A hydraulic cylinder pulls on a robot's link arm to balance its weight. The crosshead is the block at its rear end, on which the whole cylinder swings.
- Datum: the swing axis, midway between the two ears that carry it. The cylinder points forward.
- Ears 270 apart. From each a fixed 25 mm pin reaches in to 93.2 from the middle.
- Cylinder barrel: 75 outside, its rear end 34 behind the axis. The space inside that end must breathe.
- Four M12 tie rods run forward, 46 to each side and 24 above and below the centre line, and pull the block with 34.5 kN in all.
- A sheet hood, 240 wide inside, screws to both sides with one M6 each, 34 below the axis; it closes 68 behind it.
- It swings with every lift, in a hosed hall, without greasing.
- One per robot, 400 a year.

Letting the barrel reach back between the pins saves length, so the block is a thick bridge with a deep socket: 240 by 96, and 78 along the cylinder. The socket is 64 deep and leaves a 14 mm floor with a thread for a breather.

The weakest section is across the socket, where two 10.5 mm walls and the floor remain. Each pin carries 17.2 kN, 61.5 outside the tie rods, so the moment is 1.06 kN m. Over a section modulus of about 29,000 mm³ that makes 36 MPa, a low stress for 7075-T6 under a load that pulses with every lift.

Each side has a 28 bore for a PTFE-lined bush, 25 long, which needs no grease. It sees 17,200 / (25 × 25) = 28 MPa.

The block is milled from plate on four sides, since nearly every feature is a straight bore or thread, and anodised against the wet.

CAD program (build123d, mm):

```python
"""Balancer crosshead. The origin is the middle of the swing axis, which is X; Z runs forward along the cylinder and Y up, so FORE, LEFT and DOWN here name only the program's +X, +Y and -Z."""

from typing import NamedTuple
from build123d import *

FORE = (1, 0, 0)
LEFT = (0, 1, 0)
DOWN = (0, 0, -1)
PITCH = {3: 0.5, 4: 0.7, 5: 0.8, 6: 1, 8: 1.25, 10: 1.5, 12: 1.75, 16: 2, 20: 2.5, 24: 3}  # ISO 261 coarse threads


def facing(origin, way, across=None):
    """A plane through origin that looks along way."""
    return Plane(origin, x_dir=across or (LEFT if way[0] else FORE), z_dir=way)


def corners(w, h):
    return [(x * w / 2, y * h / 2) for x, y in ((1, 1), (-1, 1), (-1, -1), (1, -1))]


class Holes(NamedTuple):
    """Like holes in one face; the face looks out of the metal."""
    face: Plane
    spots: list
    d: float
    depth: float
    tap: float = 0
    tap_depth: float = 0
    pitch: float = 0
    reamed: bool = False


def tapped(face, spots, size, depth, pitch=0):
    """Tapped holes, drilled three pitches deeper than the thread."""
    pitch = pitch or PITCH[size]
    return Holes(face, spots, round(size - pitch + 0.01, 1), depth + 3 * pitch, size, depth, pitch)


class Seat(NamedTuple):
    """A machined round face or bore: its floor, diameter and depth, the opening already in that floor, and the lead-in chamfer of a fit."""
    floor: Plane
    d: float
    depth: float
    inner: float = 0
    lead: float = 0


CENTRE = [(0, 0)]
PIVOT_D = 25
BALANCER_HALF = 120
CROSSHEAD_H, CROSSHEAD_Z, CROSSHEAD_FLOOR = 96, (-48, 30), 14  # the barrel reaches back between the trunnions
CROSSHEAD_HALF = [(BALANCER_HALF, -CROSSHEAD_H / 2), (BALANCER_HALF, CROSSHEAD_H / 2, 18)]
BARREL_D = 75
BARREL_L = 458
BARREL_IN = 8
BARREL_Z = CROSSHEAD_Z[0] + CROSSHEAD_FLOOR
HEAD_Z = BARREL_Z + BARREL_L - BARREL_IN
PIVOT_BUSH = (PIVOT_D, 28, 25)
TIE_RODS = corners(92, 48)
HOOD_SCREWS = [(-34, 0), (-24, HEAD_Z + 22), (12, HEAD_Z + 22)]  # height, place along the balancer
CROSSHEAD_SIDES = [facing((side * BALANCER_HALF, 0, 0), (side, 0, 0), LEFT) for side in (1, -1)]
CROSSHEAD_SEATS = [Seat(Plane.XY.offset(BARREL_Z), BARREL_D, CROSSHEAD_Z[1] - BARREL_Z, 0, 1), *(Seat(side.offset(-27), PIVOT_BUSH[1], 27, 0, 0.5) for side in CROSSHEAD_SIDES)]
CROSSHEAD_HOLES = [
    tapped(Plane.XY.offset(CROSSHEAD_Z[1]), TIE_RODS, 12, 28), tapped(facing((0, 0, CROSSHEAD_Z[0]), DOWN), CENTRE, 10, CROSSHEAD_FLOOR + 3, 1),
    *(tapped(side, HOOD_SCREWS[:1], 6, 13) for side in CROSSHEAD_SIDES),
]


def outline(points, plane=Plane.XY):
    """A sketch through corners (x, y), or (x, y, radius) where the corner is rounded; a negative radius is a bevel."""
    turn = sum(a[0] * b[1] - b[0] * a[1] for a, b in zip(points, [*points[1:], points[0]]))
    with BuildSketch(plane) as shape:
        Polygon(*[p[:2] for p in points[::1 if turn > 0 else -1]], align=None)
        for x, y, radius in (p for p in points if len(p) == 3):
            (fillet if radius > 0 else chamfer)(shape.vertices().sort_by_distance((x, y, 0))[0], abs(radius))
    return shape.sketch


def spin(profile, plane=Plane.XY, mode=Mode.ADD):
    """Revolves corners (radius, z) about the plane's normal."""
    revolve(outline(profile, Plane(plane.origin, plane.x_dir, -plane.y_dir)), Axis(plane.origin, plane.z_dir), mode=mode)


def drill(*groups):
    for h in groups:
        r = h.d / 2
        mouth = [(h.tap / 2, 0), (h.tap / 2, -h.tap_depth), (r, -h.tap_depth)] if h.tap else [(r, 0)]
        with BuildPart(mode=Mode.PRIVATE) as hole:
            spin([(0, 0), *mouth, (r, -h.depth), (0, -h.depth - 0.6 * r)])
        add([h.face.location * Pos(*spot) * hole.part for spot in h.spots], mode=Mode.SUBTRACT)


def machine(*seats):
    for s in seats:
        r = s.d / 2
        mouth = [(r, s.depth - s.lead), (r + s.lead, s.depth)] if s.lead else [(r, s.depth)]
        spin([(0, 0), (r, 0), *mouth, (0, s.depth)], s.floor, Mode.SUBTRACT)


def both_sides(half):
    return [*half, *((-x, *rest) for x, *rest in half[::-1])]


with BuildPart() as block:
    extrude(outline(both_sides(CROSSHEAD_HALF), Plane.XY.offset(CROSSHEAD_Z[0])), CROSSHEAD_Z[1] - CROSSHEAD_Z[0])
    machine(*CROSSHEAD_SEATS)
    drill(*CROSSHEAD_HOLES)

result = block.part
```
